A machine's removable cladding panel needs something to stand on and be screwed to at its foot. Heights count from the top of the frame's stainless rail, widths from the middle of the opening, depths from the inner face of the panel's skin.

- The posts on each side are 940 mm apart.
- The panel weighs 22 kg. It stands on two folded side edges, 1.5 mm thick, with their outer faces at ±467 mm; they end 30 mm above the rail.
- A tooth on each edge hangs 4 mm lower, from 26.5 mm behind the skin. It must drop freely behind this part.
- Four stainless M6 x 12 button screws, put in with anti-seize, hold the skin, 18 mm up, at ±138.5 and ±415.5 mm. The panel's holes are 8 mm.
- Alkaline splashes run down here. The panel comes off for service, so the threads are used again.
- 48 a year.

The part is a shelf and a row of threads in one, so a plain flat bar does it: stainless 304, 30 x 8 mm, sawn, drilled and tapped. It is welded to the rail, which saves a second set of holes.

Standing on edge, the bar's 30 mm height puts its top exactly where the panel's edges end. The 8 mm thickness gives each M6 screw eight turns of thread without a nut behind. It also leaves 18.5 mm before the panel's teeth, so they drop in freely.

The length is 938 mm: 1 mm of play to each post, and still 2 mm beyond the panel's edges. The four tapped holes go right through, so they drain and can be cleaned. Stainless screws gall in stainless threads, so they need their anti-seize each time they go back in. The panel's 8 mm holes take up the errors of sawing and welding.

CAD program (build123d, mm):

```python
"""Side seat."""

from build123d import *

LENGTH = 3650
WIDTH = 2400
OVERHANG = 25
BODY_X, BODY_Y = LENGTH / 2 - OVERHANG, WIDTH / 2 - OVERHANG
RAIL = (80, 120, 3)
POST = 70
BASE_Z = 120
BASE_TOP = BASE_Z + RAIL[1]
CORNER_X, CORNER_Y = BODY_X - POST / 2, BODY_Y - POST / 2
BAY_POST_X, END_POST_Y = 1360, 550
POST_X = (-CORNER_X, -755, 255, BAY_POST_X, CORNER_X)
POST_Y = (-CORNER_Y, END_POST_Y, CORNER_Y)
SEAT_BAR, SEAT_IN = (8, 30), 1
PANEL_SCREW_Z = 258
PANEL_SCREW_IN = 55
SIDE_BAYS = [((a + b) / 2, b - a - POST) for a, b in zip(POST_X, POST_X[1:])]  # middle and width of each opening
END_BAYS = [((a + b) / 2, b - a - POST) for a, b in zip(POST_Y, POST_Y[1:])]
SIDE_OPEN, WIDE_OPEN, CONTROL_OPEN = (w for _, w in SIDE_BAYS[1:])
SERVICE_OPEN, HEATER_OPEN = (w for _, w in END_BAYS)
CUT = Mode.SUBTRACT
FRONT = Plane.XZ  # x across, y up, normal toward the viewer


def spaced(count, pitch, middle=0):
    return [middle + (k - (count - 1) / 2) * pitch for k in range(count)]


def about(size, middle=0):
    return middle - size / 2, middle + size / 2


def block(x, y, z, mode=Mode.ADD):
    """A box between two values on each axis."""
    with Locations(tuple(sum(span) / 2 for span in (x, y, z))):
        Box(*(abs(b - a) for a, b in (x, y, z)), mode=mode)


def rounds(d, start, end, at=((0, 0),), plane=Plane.XY, mode=Mode.ADD):
    """Cylinders square to a plane."""
    with BuildSketch(plane.offset(start)) as circles:
        with Locations(*at):
            Circle(d / 2)
    extrude(circles.sketch, end - start, dir=plane.z_dir, mode=mode)


def holes(d, start, end, at=((0, 0),), plane=Plane.XY):
    if at:
        rounds(d, start, end, at, plane, CUT)


def panel_screws(opening):
    """Where the screws stand along a panel's lower edge."""
    count = 4 if opening > HEATER_OPEN else 2
    return spaced(count, round((opening - 2 * PANEL_SCREW_IN) / (count - 1)))


opening = SIDE_OPEN

with BuildPart() as part:
    block(about(opening - 2 * SEAT_IN), (0, SEAT_BAR[0]), (0, SEAT_BAR[1]))
    holes(6, -SEAT_BAR[0], 0, [(u, PANEL_SCREW_Z - BASE_TOP) for u in panel_screws(opening)], FRONT)

result = part.part
```
